Needed: 1,800 a year of the upper half of a tube clamp. Two of them, 17 mm apart, hold a drone's motor cradle on the end of its arm.

Origin on the tube's axis, z up:
- The tube is carbon, 20 mm outside, and must not be dented or turn in the clamp.
- The cradle's flat top lies at z = 0, with a half-round saddle below it.
- Two M2.5 cap screws run along z at 13.7 mm each side of the axis, into lock nuts under the cradle. Their heads are 4.5 mm across.
- The cradle's lands are 7 mm wide, with round ends about the screws.
- The rotor lifts with 22 N, 33 mm beyond the nearer clamp.
- Outdoors, in dry weather.

The rotor levers on the nearer clamp, so the farther strap is pulled against the tube with 22 x 33 / 17 = 43 N. Two legs of 7 x 1.6 mm see 2 MPa of pull from that. The legs leave the ears 4.9 mm above the axis, where their middle is 9.6 mm out. The screws stand 4.1 mm outside that, so the 21.5 N on each side also bends them, with about 21.5 x 4.1 / (7 x 1.6² / 6) = 30 MPa. The clamp's own squeeze matters more than the flight load. By the same sum each newton of screw force puts about 1.46 MPa on a leg, and 6061-T6 yields at 276 MPa, so from about 190 N a screw the strap could bend for good. I therefore set 100 N a screw: tighten to 0.2 x 2.5 mm x 100 N = 0.05 N m above the lock nut's running torque. With the flight load that makes 177 MPa in the legs, and the tube sees only (200 + 43) / (20 x 7) = 1.7 MPa. It still can't turn: strap and saddle each press on it with 200 N, so at a friction of 0.2 a clamp holds 2 x 200 N x 0.2 x 10 mm = 0.8 N m, and the two hold 1.6 N m. The rotor's lift passes through the tube's axis, and would have to stand 73 mm to one side to overcome that.

I mill the strap from 6061 and anodise it. The bore has the tube's own radius of 10 mm, so the grip is spread over the carbon and not put on two lines. The underside stops 0.4 mm above the cradle; without that gap the screws could close metal on metal and leave the tube loose.

The ears are 4.5 mm high, with their tops 4.9 mm above the axis. There the arch has already drawn in enough for the screw heads to clear it by 0.9 mm. Width and rounded ends follow the cradle's lands.

CAD program (FreeCAD, mm):

```python
"""Strap."""

import math

import FreeCAD as App
import Part
from FreeCAD import Vector

CLEAR = {2: 2.4, 2.2: 2.6, 2.5: 2.9, 2.9: 3.3, 3: 3.4, 5: 5.5}
TUBE_D = 20
STRAP_W = 7
STRAP_T = 1.6
STRAP_SCREW_Y = 13.7
EAR_H = 4.5
CLAMP_GAP = 0.4

# Section across the tube: the ears run long and are rounded off by the slot
r_in = TUBE_D / 2
r_out = r_in + STRAP_T
ear_top = CLAMP_GAP + EAR_H
ear_y = STRAP_SCREW_Y + STRAP_W
y_in = math.sqrt(r_in**2 - CLAMP_GAP**2)
y_out = math.sqrt(r_out**2 - ear_top**2)

right = [
    Vector(-STRAP_W, y_in, CLAMP_GAP),
    Vector(-STRAP_W, ear_y, CLAMP_GAP),
    Vector(-STRAP_W, ear_y, ear_top),
    Vector(-STRAP_W, y_out, ear_top),
]
left = [Vector(p.x, -p.y, p.z) for p in reversed(right)]
outer = Part.Arc(right[-1], Vector(-STRAP_W, 0, r_out), left[0]).toShape()
inner = Part.Arc(left[-1], Vector(-STRAP_W, 0, r_in), right[0]).toShape()
section = Part.Wire(
    Part.makePolygon(right).Edges + [outer] + Part.makePolygon(left).Edges + [inner]
)
strap = Part.Face(section).extrude(Vector(2 * STRAP_W, 0, 0))

# Outline from above: a slot with its round ends about the screws
w = STRAP_W / 2
a = Vector(w, -STRAP_SCREW_Y, 0)
b = Vector(w, STRAP_SCREW_Y, 0)
c = Vector(-w, STRAP_SCREW_Y, 0)
d = Vector(-w, -STRAP_SCREW_Y, 0)
slot = Part.Wire([
    Part.LineSegment(a, b).toShape(),
    Part.Arc(b, Vector(0, STRAP_SCREW_Y + w, 0), c).toShape(),
    Part.LineSegment(c, d).toShape(),
    Part.Arc(d, Vector(0, -STRAP_SCREW_Y - w, 0), a).toShape(),
])
strap = strap.common(Part.Face(slot).extrude(Vector(0, 0, TUBE_D)))

# Screw holes through the ears
for s in (-1, 1):
    strap = strap.cut(
        Part.makeCylinder(CLEAR[2.5] / 2, TUBE_D, Vector(0, s * STRAP_SCREW_Y, 0))
    )

result = strap.removeSplitter()
Part.show(result)
```
